Lint, hair and grit come up with the water into a robot's dirty tank, and a removable basket should catch them before they settle there. It sits on a step round the upright inlet pipe. Above the step the pipe is 33.2 mm in diameter, narrowing to 31.8 at its mouth, 74 mm higher; the step itself is 35.8 across. A hood over the mouth turns the spray downward. The hood is 71 mm across outside and ends 46 mm above the step. The nearest tank wall is 47 mm from the pipe's axis at the step, and 48 at the tank's top. A rib under the tank's lid passes 43 mm from that axis and reaches down to 57 mm above the step. Users lift the basket straight up and rinse it under a tap. Make 2,000 a year, for water with detergent.

The water comes down all round the pipe, so the basket is a ring-shaped cup with the pipe through its middle. An inner tube 30 mm high, 33.6 mm in bore at its foot, slides over the pipe and centres the basket on the step.

The outside grows from 80 mm at the floor to 84 at the rim, which clears the tank's wall by 6 mm and the lid's rib by 1, and releases from the mould. At 62 mm high, the rim stands 16 mm above the hood's lower edge, so spray can't fly straight over it. But the air leaves through the 4 mm gap between hood and wall, and can carry fine drops and loose lint over the rim. Below the hood there is room for about 160 cm³ of dirt, but what lies above the inner tube falls through its bore when the basket is lifted. It carries out about 100 cm³, so users should empty it before the dirt reaches the tube's top.

The floor has 48 radial slots, 1 mm wide, together about 590 mm², close to the area of the pipe's bore. Half as many slots 2 mm wide would have about the same area, but grit of 1 to 2 mm would fall through and settle in the tank. The narrow slots leave 1.9 mm of floor between them at their inner ends. Sand finer than 1 mm will still pass, and has to be rinsed out of the tank. The outer wall and the floor are 2 mm thick. I mould it in PP, which rinses clean, with the gate on the rim.

The part in CadQuery (millimetres):

```python
"""Solids basket."""

import cadquery as cq

BASKET_D = 84
BASKET_H = 62

radius, wall = BASKET_D / 2, 2
basket = (
    cq.Workplane("XZ")
    .polyline(
        [
            (16.8, 0),
            (radius - 2, 0),
            (radius, BASKET_H),
            (radius - wall, BASKET_H),
            (radius - 2 - wall, wall),
            (19, wall),
            (18.6, 30),
            (17.1, 30),
        ]
    )
    .close()
    .revolve(360, (0, 0, 0), (0, 1, 0))
)
basket = (
    basket.edges("%CIRCLE")
    .filter(lambda e: abs(e.radius() - (radius - 2 - wall)) < 0.01)
    .fillet(2)
)
basket = basket.faces("<Z").edges(cq.selectors.RadiusNthSelector(-1)).fillet(4)

# slots 1 wide, to hold back grit
slots = (
    cq.Workplane("XY")
    .polarArray((22.5 + 34) / 2, 0, 360, 48)
    .slot2D(34 - 22.5 + 1, 1)
    .extrude(wall)
)

result = basket.cut(slots)
```
